The job is the seal between a vacuum oven's chamber and its flat glass pane.

Datum: the front face of the chamber's steel rim, forward positive. The rim is 3 mm thick, 437 × 374 mm outside with 29 mm corners, and 417 × 354 inside with 19 mm corners. Behind it the chamber wall is 425 × 362 outside, so a 6 mm ledge is free all round. The cabinet's front sheet surrounds the rim with an opening of 443 × 380 mm, from 5 to 6.2 mm behind the datum.

The latched pane, 464 × 407 mm with 16 mm chamfers at its corners, stands at +5 mm, held by 134 N of springs. Vacuum then presses it 1 mm closer with about 15 kN. Trays 406 mm wide must pass through. The chamber runs at up to 250 °C. The seal must come out by hand for cleaning and stay put when the door opens. 800 a year.

Two loads differ by a factor of a hundred, so I give each its own feature. With 134 N round the whole mouth, a solid section would hardly close. A thin flared lip, about 1 mm thick and 1.3 mm proud of the crown, yields to that and seals first. Then the crown takes the 15 kN. It is 5 mm thick over the rim, so 1 mm of travel is a fifth of its height.

Heat-stabilised silicone of about 60 Shore A suits the temperature, moulded in one endless ring, without a joint to leak.

The section wraps the rim inside and out. Behind it an outer barb catches 2 mm of the free ledge, with a 45° lead so that it can be thumbed on. The outer wall stops 0.5 mm short of the cabinet's opening, which keeps the barb from spreading as the hot rubber grows. The clear opening is 413 × 350 mm, so trays pass with 3.5 mm each side.

The model, in build123d:

```python
"""Door gasket. Heat-stabilised, 60 Shore A. The flared lip yields to the pane's springs and seals first; the crown bears the atmosphere.
Its barb is thumbed in behind the rim. The front's edge stands round it, so that the barb stays there as the hot rubber grows.
Z points forward from the cabinet's front face, 5 mm behind the datum: the rim's front face lies at z = 5."""

from build123d import *

EDGE = 0.5
CHAMBER_W = 419
CHAMBER_H = 356
WALL = 3
CORNER_R = 20
RIM_Y = -5
RIM_W = 6
BOX_PLAY = 1  # on each side: what the folded and welded box may be off its size
RIM_IN = WALL + BOX_PLAY
OUT_W, OUT_H, OUT_R = CHAMBER_W + 2 * WALL, CHAMBER_H + 2 * WALL, CORNER_R + WALL
GASKET_IN = 2
GASKET_SIDE = RIM_W + 2.5
GASKET_CROWN = 10
GASKET_OUT, GASKET_LIP, GASKET_LIP_T, GASKET_FLARE, GASKET_BARB, GASKET_TOE = GASKET_SIDE + 4, 11.3, 1.2, 3, 2, 1.5
CUT = Mode.SUBTRACT


def level(on):
    return on if isinstance(on, Plane) else Plane.XY.offset(on)


def oblongs(w, h, r=0, points=((0, 0),), on=0):
    with BuildSketch(level(on)) as sketch:
        with Locations(*points):
            if r:
                RectangleRounded(w, h, r)
            else:
                Rectangle(w, h)
    return sketch.sketch


def round_mouth(out, z=0):
    return oblongs(OUT_W + 2 * out, OUT_H + 2 * out, OUT_R + out, on=z)


def gasket_flare(top):
    with BuildPart() as part:
        loft([round_mouth(GASKET_SIDE, top - GASKET_FLARE), round_mouth(GASKET_OUT, top)], ruled=True)
    return part.part


under, over, catch = gasket_flare(GASKET_LIP - GASKET_LIP_T), gasket_flare(GASKET_LIP), -RIM_Y - WALL
with BuildPart() as part:
    add(under)
    extrude(round_mouth(GASKET_OUT, GASKET_LIP), -GASKET_LIP_T)
    add(over, mode=CUT)
    extrude(round_mouth(GASKET_SIDE, -GASKET_TOE), GASKET_TOE + GASKET_CROWN)
    extrude(round_mouth(RIM_W + EDGE, -GASKET_TOE), GASKET_BARB + EDGE, taper=45, mode=CUT)
    extrude(round_mouth(-RIM_IN - GASKET_IN), GASKET_CROWN, mode=CUT)
    extrude(round_mouth(RIM_W - GASKET_BARB) - round_mouth(-RIM_IN), catch, mode=CUT)
    extrude(round_mouth(RIM_W, catch) - round_mouth(-RIM_IN, catch), WALL, mode=CUT)

result = part.part
```
